Design one upright of the moving stage of a lift mast. The load carriage rolls up and down inside it. Datum: the upright's outer face, mid-depth, at its foot.

- From the foot to the underside of the top plate it measures 1,911 mm.
- Carriage rollers, 90.4 mm in diameter, run at mid-depth with their treads 15 to 39 mm in from the outer face. Side rollers in their hubs reach to 12.2 mm from that face.
- Two of these rollers, 600 mm apart, press forward and back with 8.3 kN each.
- The carriage's side plate stands 43 mm in from the outer face.
- Guide pads stand 57.8 mm behind mid-depth.
- A foot roller's stub is welded to the outer face, 60 mm up and 4 mm behind mid-depth. It has a pilot 12 mm in diameter and 4 mm long.
- Indoor, greased; 200 a year.

Rollers that press both ways need two facing tracks and a web for the side rollers, which is a channel. Mast channel in S355 comes rolled to that shape, so the shop only saws it to 1,911 mm and drills one hole.

The section is 115 mm deep with 40 mm flanges and 12 mm walls. Its track is 91 mm wide, 0.6 more than the rollers. The flanges cover the whole tread and end 3 mm short of the carriage's side plate. The web leaves the side rollers 0.2 mm.

The roller pair puts 8.3 kN × 0.6 m = 5.0 kN·m into the rail. With a section modulus of 57.6 cm³ that is 86 MPa.

The hole for the stub's pilot is blind, 12.2 mm wide and 5 deep, with the drill's point beyond. Going right through, it would break the face on which the side rollers run.

The model, in CadQuery:

```python
"""Far inner rail."""

import cadquery as cq

RISE = 142  # how far the inner mast is raised; the forks are raised twice as far
BODY_FRONT = -160
LEG_Z = 23
LEG_H = 55
LEG_TOP = LEG_Z + LEG_H
RAIL_DEPTH, RAIL_FLANGE, RAIL_WALL = 115, 40, 12
OUTER_X = BODY_FRONT + RAIL_DEPTH / 2
INNER_X = OUTER_X + 4
STOP_PAD_T = 6
INNER_FOOT, INNER_LENGTH = LEG_TOP + STOP_PAD_T + RISE, 1911
FOOT_PILOT = (12, 4)
FOOT_ROLLER = (OUTER_X, INNER_FOOT + 60)


def rail_section(side):
    """The mast channel; the back of its web lies on y = 0 and it opens toward the middle of the robot."""
    outer = RAIL_DEPTH / 2
    inner = outer - RAIL_WALL
    return (
        cq.Workplane("XY")
        .polyline([
            (-outer, 0),
            (-outer, -side * RAIL_FLANGE),
            (-inner, -side * RAIL_FLANGE),
            (-inner, -side * RAIL_WALL),
            (inner, -side * RAIL_WALL),
            (inner, -side * RAIL_FLANGE),
            (outer, -side * RAIL_FLANGE),
            (outer, 0),
        ])
        .close()
    )


side = 1

d, depth = FOOT_PILOT[0] + 0.2, FOOT_PILOT[1] + 1
pilot = (
    cq.Workplane("XY", origin=(FOOT_ROLLER[0] - INNER_X, 0, FOOT_ROLLER[1] - INNER_FOOT))
    .polyline([(0, 0), (d / 2, 0), (d / 2, -side * depth), (0, -side * (depth + 0.3 * d))])
    .close()
    .revolve(360, (0, 0, 0), (0, 1, 0))
)
rail = rail_section(side).extrude(INNER_LENGTH).cut(pilot)

result = rail
```
